The rod is the inner half of a telescopic strut, 3,000 a year, for a frame worn on a limb. Heights are from the lower joint's centre. A yoke with a 7.95 mm spigot is fixed to the rod's foot at 10.5 mm. A tube with a 10 mm bore slides over the rod, from 24 mm below its mid position to 36 above. In mid position the tube carries a 3 mm pin right across at 49 mm, which must end the travel both ways. At right angles to it sit two keys centred on 41.3 mm, each with three 90 degree teeth 3 mm apart, which lock the rod against 650 N. The pin also carries a 7.95 mm core inside the rod, from 36.9 to 51.5 mm, which backs it behind the keys. A 7.9 mm ring runs inside, and its 2.6 mm pointer neck reaches out through the rod's side and leaves at the top. A nut comes down to 97.6 mm. The hand-set length must be readable at the tube's lower end, at 35 mm. Steam and sweat.

I turn the rod from stainless 316 tube, 9.93 mm outside and 8 mm inside, which slides in the tube and guides the ring. Its top at 97 mm stays 0.6 mm under the nut.

Two slots 3.1 mm wide face each other. One is closed, with its end centres at 25 and 85 mm, so the cross pin stops the slide at -24 and +36. The other is open at the top, for the pointer's neck.

On each of the other two sides, 23 straight notches of 90 degrees, 3 mm apart, take the keys at every step of the travel. Their flat flanks spread the load, and 0.35 mm of wall remains under each. At 45 degrees the flanks also press the rod inward, with about 325 N a key; the core bears that, for the slotted rod alone would bend. With slots and notches cut, about 17 mm² is left: 650 / 17 = 38 MPa.

A shallow flat carries the scale, one mark every 3 mm, sunk so that the tube's bore doesn't rub it.

The model, in build123d:

```python
"""Lower rod."""

import math
from build123d import *

ROD_YOKE_H = 10.5
COATED_RUN = 0.07  # off a shaft, where it or its bore is hard anodised
ROD_D, ROD_BORE, ROD_TOP = 10, 8, 97
JOURNAL_D = ROD_D - COATED_RUN  # the rod's outside
ROD_SLOT_W = 3.1
ROD_FLAT = 4.85  # sinks the rod's scale clear of the tube's bore
COARSE = (-24, 36)
TUBE_END = 35
SCALE_ANGLE, TICK_DEPTH, LONG_TICK_DEPTH, LONG_TICK = 45, 0.15, 0.3, 5
KEY_Z = 41.3
KEY_ANGLES = (90, 270)
KEY_TEETH = 3
RACK_PITCH, RACK_APEX = 3, 4.35  # 90 degree notches across the rod
STOP_Z = 49
LOW = (Align.CENTER, Align.CENTER, Align.MIN)


def polar(r, angle, centre=(0, 0)):
    return centre[0] + r * math.cos(math.radians(angle)), centre[1] + r * math.sin(math.radians(angle))


TOOTH_YS = [RACK_PITCH * (k - (KEY_TEETH - 1) / 2) for k in range(KEY_TEETH)]  # along a key, from its middle
RACK_ZS = [KEY_Z + TOOTH_YS[0] + z for z in range(COARSE[0], COARSE[1] + KEY_TEETH * RACK_PITCH, RACK_PITCH)]


def ticks(zs, diameter):
    """(z, diameter, depth) of each tick of a scale."""
    return [(z, diameter(z), TICK_DEPTH if k % LONG_TICK else LONG_TICK_DEPTH) for k, z in enumerate(zs)]


ROD_TICKS = ticks(range(TUBE_END + COARSE[1], TUBE_END + COARSE[0], -RACK_PITCH), lambda z: 2 * ROD_FLAT)
STOP_SLOT = (STOP_Z + COARSE[0], STOP_Z + COARSE[1])
POINTER_SLOT = (STOP_SLOT[0], ROD_TOP + ROD_SLOT_W)


def broken(outline):
    """The outline as (radius, z), with its corners chamfered."""
    corners, points = [Vector(p[0] / 2, p[1]) for p in outline], []
    for i, (p, here) in enumerate(zip(outline, corners)):
        sides = (corners[i - 1], corners[(i + 1) % len(corners)])
        points += [here + (side - here).normalized() * p[2] for side in sides] if len(p) > 2 else [here]
    return [(p.X, p.Y) for p in points]


def half_section(outline):
    with BuildSketch(Plane.XZ, mode=Mode.PRIVATE) as section:
        with BuildLine():
            Polyline(*broken(outline), close=True)
        make_face()
    return section.sketch


ROD = [(ROD_BORE, ROD_TOP, 0.4), (JOURNAL_D, ROD_TOP, 0.3), (JOURNAL_D, ROD_YOKE_H), (ROD_BORE, ROD_YOKE_H, 0.3)]


def radial(angle, z=0):
    """A plane through the strut's axis that looks outward at this angle; its y runs along the strut."""
    return Plane((0, 0, z), x_dir=(*polar(1, angle + 90), 0), z_dir=(*polar(1, angle), 0))


def long_slot(angle, ends, width):
    with BuildSketch(radial(angle, sum(ends) / 2), mode=Mode.PRIVATE) as slot:
        SlotCenterToCenter(ends[1] - ends[0], width, rotation=90)
    return slot.sketch


def grooves(angle, rows, point):
    """A row of vees of this point angle, each (z, diameter, depth), seen across the strut."""
    with BuildSketch(Plane((0, 0, 0), x_dir=(*polar(1, angle), 0), z_dir=(*polar(1, angle - 90), 0)), mode=Mode.PRIVATE) as vees:
        for z, d, depth in rows:
            half = (depth + 0.1) * math.tan(math.radians(point / 2))
            Polygon((d / 2 - depth, z), (d / 2 + 0.1, z - half), (d / 2 + 0.1, z + half), align=None)
    return vees.sketch


with BuildPart() as rod:
    revolve(half_section(ROD), Axis.Z)
    extrude(long_slot(0, POINTER_SLOT, ROD_SLOT_W), ROD_D, mode=Mode.SUBTRACT)
    extrude(long_slot(180, STOP_SLOT, ROD_SLOT_W), ROD_D, mode=Mode.SUBTRACT)
    for angle in KEY_ANGLES:  # the rod pushes freed keys out of these, even when dry
        extrude(grooves(angle, [(z, ROD_D, ROD_D / 2 - RACK_APEX) for z in RACK_ZS], 90), ROD_D / 2, both=True, mode=Mode.SUBTRACT)
    with Locations(radial(SCALE_ANGLE).offset(ROD_FLAT)):
        Box(ROD_D, 3 * ROD_TOP, ROD_D, align=LOW, mode=Mode.SUBTRACT)
    extrude(grooves(SCALE_ANGLE, ROD_TICKS, 60), ROD_D / 4, both=True, mode=Mode.SUBTRACT)

result = rod.part
```
